We need the spring element for a divider's friction hinge, 8,000 a year. It sits behind the legs' heads and is held by the end of the pivot rivet.

Datum is the back face of the heads, on the pivot axis. The face is flat to 10 mm from the axis, round a 6.0 mm bore. The rivet's 5.97 mm journal stands 1.0 mm out of that face and must not touch this part. Beyond it the rivet continues as a soft 4.0 mm spigot, to be upset into this part.

Pressed down by the rivet, it should give about 700 N. In doing this it must bend by at least 0.01 mm, so that slight wear doesn't free the hinge. Hands touch it, and it sees grease and dust.

A solid disc would hardly bend, so the underside is hollowed, 13 mm across and 1.4 mm deep. The washer then stands on a rim 1.75 mm wide, and its 1.6 mm floor acts as the spring. I estimate 0.02 mm of bend at 700 N, with a stress of about 450 MPa at the edge of the hole. S355 yields a little there as the rivet is set. The floor as a whole would give way only at about 1,200 N, so it still springs back by the 0.02 mm, but the load needs testing.

The hollow also clears the journal, by about 0.4 mm once the washer is drawn down.

The 4.1 mm hole takes the spigot. A 90 degree countersink, 6 mm across, gives the upset metal a seat.

Outside, it is 16.5 mm across and 3 mm thick, with a 2.2 mm bevel that leaves no sharp edge for the hand. The bevel and the hollow leave 0.8 mm of wall between them. It is turned, drilled and parted from bar, then faced and hollowed from the other side.

The model, in FreeCAD:

```python
"""Pivot washer."""

import FreeCAD as App
import Part
from FreeCAD import Vector

DISC_D, DISC_H, DISC_BEVEL = 16.5, 3, 2.2  # the washer's outside
HOLLOW_D, HOLLOW_H = 13, 1.4  # the washer stands on its rim, and is the hinge's spring
WASHER_HOLE_D = 4.1
SINK_D = 6

bevel_z = DISC_H - DISC_BEVEL
disc = Part.makeCylinder(DISC_D / 2, bevel_z).fuse(
    Part.makeCone(DISC_D / 2, DISC_D / 2 - DISC_BEVEL, DISC_BEVEL, Vector(0, 0, bevel_z))
)

hollow = Part.makeCylinder(HOLLOW_D / 2, HOLLOW_H)
hole = Part.makeCylinder(WASHER_HOLE_D / 2, DISC_H)

# 90 degree countersink, as deep as the radius it loses
sink_h = (SINK_D - WASHER_HOLE_D) / 2
sink = Part.makeCone(WASHER_HOLE_D / 2, SINK_D / 2, sink_h, Vector(0, 0, DISC_H - sink_h))

result = disc.cut(hollow).cut(hole).cut(sink).removeSplitter()
Part.show(result)
```
